This box hangs under a 160 g quadcopter and brings a paper gift of 145 x 175 x 115 mm and 5 g; box and gift together may weigh 30 g, and 100,000 are needed a year. From the centre of its top, two tape strips of 60 x 6 mm lie 41.3 mm to either side, parallel to the gift's 145 mm edge, and carry the drone when it stands on the box and the box when it flies. At full thrust the rotors' wash presses on the top with 0.8 N while the load pulls with 0.5 N; the gift must not fall out below, yet the receiver opens the box by hand.

Weight decides the card. At 164 x 195 x 129 mm outside, the blank has about 0.172 m², so 0.18 mm card weighs some 21 g and leaves 9 g for the gift. Thicker card would eat that up quickly.

It is a tuck-end carton: four walls with a glue flap, two lids with 12 mm tucks and four dust flaps of 15 mm, cut in one blank on a steel-rule die. The box hangs by its top lid, so that lid is glued to its dust flaps.

The bottom lid carries the gift and must still open. Its tuck is slit 8 mm in from each end. The two ears this makes snap over ramped shoulders on the dust flaps, which reach 0.4 mm under them. The lid drops 0.2 mm before they catch, and a pull by hand bends them free. The tuck's corners are rounded at 8 mm to lead it in.

Two things need testing: the hold of the locks, and the sag of the top under the standing drone.

The model, in FreeCAD:

```python
"""Carton. A straight tuck-end carton: four walls with a glue flap, two lids with tucks, four dust flaps.

The bottom tuck is slit at both ends, and its ears snap over the shoulders of the dust flaps.
The origin is the centre of the underside; the top, where the tapes lie along x, is at z = 129."""

import FreeCAD as App
import Part
from FreeCAD import Vector

PLAY = 0.2  # between the ears of the bottom tuck and the shoulders under them
CARTON_L, CARTON_W, CARTON_H = 164, 195, 129
CARD = 0.18  # light 7-point card, which keeps the carton to the load that the craft lifts
GLUE_T = 0.2
CREASE_R, FLAP_GAP, LID_GAP, TUCK_GAP, DUST_DROP = 0.4, 4, 1, 1, CARD + GLUE_T
WALL_EDGE = CARD + DUST_DROP + CREASE_R + 0.2
TUCK, DUST_FLAP, GLUE_FLAP = 12, 15, 12
LOCK_L, LOCK_CATCH, LOCK_RAMP, LOCK_Z = 8, 0.4, 2, DUST_DROP + CARD + PLAY  # the slit locks of the bottom lid
LOCK_ROOT, LOCK_TIP = TUCK_GAP + CARD / 2 + CREASE_R, TUCK_GAP + CARD / 2 - LOCK_CATCH
LOCK_SHOULDER = [(LOCK_ROOT, LID_GAP), (LOCK_TIP, LID_GAP), (LOCK_TIP, LOCK_L - LOCK_RAMP), (LOCK_ROOT, LOCK_L)]  # from the carton's corner


def folded(normal, points):
    """The section of card that is folded square along these points of its middle."""
    points = [Vector(*p) for p in points]
    faces, starts, tips = [], [], []
    for side in (-CARD / 2, CARD / 2):
        here = points[0] + normal.cross((points[1] - points[0]).normalize()) * side
        starts.append(here)
        edges = []
        for before, corner, after in zip(points, points[1:], points[2:]):
            u = (corner - before).normalize()
            v = (after - corner).normalize()
            centre = corner + (v - u) * (CREASE_R + CARD / 2)
            r = CREASE_R + CARD / 2 - side * normal.cross(u).dot(v)
            start, middle, end = centre - v * r, centre + (u - v).normalize() * r, centre + u * r
            edges.append(Part.LineSegment(here, start).toShape())
            edges.append(Part.Arc(start, middle, end).toShape())
            here = end
        tip = points[-1] + normal.cross(v) * side
        edges.append(Part.LineSegment(here, tip).toShape())
        tips.append(tip)
        faces.append(edges)
    tip_edge = Part.LineSegment(tips[0], tips[1]).toShape()
    start_edge = Part.LineSegment(starts[1], starts[0]).toShape()
    return Part.Face(Part.Wire(faces[0] + [tip_edge] + faces[1][::-1] + [start_edge]))


x, y, edge = (CARTON_L - CARD) / 2, (CARTON_W - CARD) / 2, WALL_EDGE
ends = ((CARD / 2, 1, LOCK_ROOT), (CARTON_H - CARD / 2, -1, FLAP_GAP))

lids = []
for z, way, _ in ends:
    near = LID_GAP - y
    lid = [(x, near, z + way * 3), (x, near, z), (TUCK_GAP - x, near, z), (TUCK_GAP - x, near, z + way * TUCK)]
    lids.append(folded(Vector(0, 1, 0), lid).extrude(Vector(0, 2 * (y - LID_GAP), 0)))
bottom, top = lids

tuck_corners = [e for e in bottom.Edges if e.BoundBox.ZMin > TUCK and e.BoundBox.YLength < CARD]
bottom = bottom.makeFillet(LOCK_L, tuck_corners)
for side in (-1, 1):
    low = min(side * (y - LID_GAP - LOCK_L), side * y)
    bottom = bottom.cut(Part.makeBox(FLAP_GAP, LID_GAP + LOCK_L, LOCK_Z, Vector(-x, low, 0)))

wall = [(-x, y - LID_GAP), (-x, -y), (x, -y), (x, y), (DUST_DROP - x, y), (DUST_DROP - x, y - GLUE_FLAP)]
walls = folded(Vector(0, 0, 1), [(px, py, edge) for px, py in wall]).extrude(Vector(0, 0, CARTON_H - 2 * edge))

parts = [bottom, top]
for side in (-1, 1):
    for z, way, gap in ends:
        flap = [(side * y, z + way * 3), (side * y, z + way * DUST_DROP), (side * (y - DUST_FLAP), z + way * DUST_DROP)]
        section = folded(Vector(1, 0, 0), [(gap - x, py, pz) for py, pz in flap])
        parts.append(section.extrude(Vector(2 * x - gap - FLAP_GAP, 0, 0)))
    shoulder = [Vector(along - x, side * (y - across), DUST_DROP) for along, across in LOCK_SHOULDER]
    parts.append(Part.Face(Part.makePolygon(shoulder + shoulder[:1])).extrude(Vector(0, 0, CARD)))

result = walls.multiFuse(parts).removeSplitter()
Part.show(result)
```
